A hand-held induction heater has its transformer in the body and its coil clamp in the nose. Two of these parts carry the coil current between them, one above the other. Lengths are from the front screw's axis, rearward.

- Front: M4 screw into a flat seat on the clamp block; the block's step rises 5.5 in front of the axis.
- Rear: M5 screw and nut at 73.5, through a cable lug with a round palm 13 across. The lug lies on top. Its barrel starts 9 behind the screw and hangs lower than the palm.
- A thermal switch, 20 x 7.5, is bonded on top of the upper one, centred at 18.5.
- Width available: 26.
- Current: 208 A at about 41 kHz, 25 s from cold; the switch opens at 100 °C.
- Some cooling air passes.
- 6,000 a year.

At 41 kHz current stays in the outer 0.33 mm of copper, so surface counts for more than section. If it all crowds onto the side that faces the other bar, a 16 mm width gives 5.3 mm² and 0.24 mΩ between the screws. That is about 10 W at 208 A. In 25 s it makes 260 J, and the bar's 36 g warm by only 19 K.

So I choose flat ETP copper, 16 x 3 mm. The width also backs the whole 13 mm lug palm, and the thickness provides the mass that soaks up the heat.

The length is 86 mm. In front the bar ends 5 mm from the screw, 0.5 short of the block's step. Behind, it ends 7.5 mm past the lug screw, 1.5 short of the hanging barrel.

It is sawn from stock bar, drilled 4.5 and 5.5 in a jig, deburred, and tinned to keep the joints from oxidising.

The model, in CadQuery:

```python
"""Bus bar.

The solid's x runs rearward from the bar's front end, 5 ahead of the front screw's axis; z = 0 is its underside.
BAR_X, BLOCK_SCREW_X and LUG_X are measured from the handpiece's nose.
"""

import cadquery as cq

CLEAR = {4: 4.5, 5: 5.5}  # ISO 273 medium
BLOCK_SCREW_X = 47.5
BAR_X, BAR_L, BAR_W, BAR_T, LUG_X = 42.5, 86, 16, 3, 121
BAR_HOLES = [(BLOCK_SCREW_X - BAR_X, CLEAR[4]), (LUG_X - BAR_X, CLEAR[5])]

bar = cq.Workplane("XY").box(BAR_L, BAR_W, BAR_T, centered=(False, True, False))
for x, d in BAR_HOLES:
    bar = bar.cut(cq.Workplane("XY").center(x, 0).circle(d / 2).extrude(BAR_T))

result = bar
```
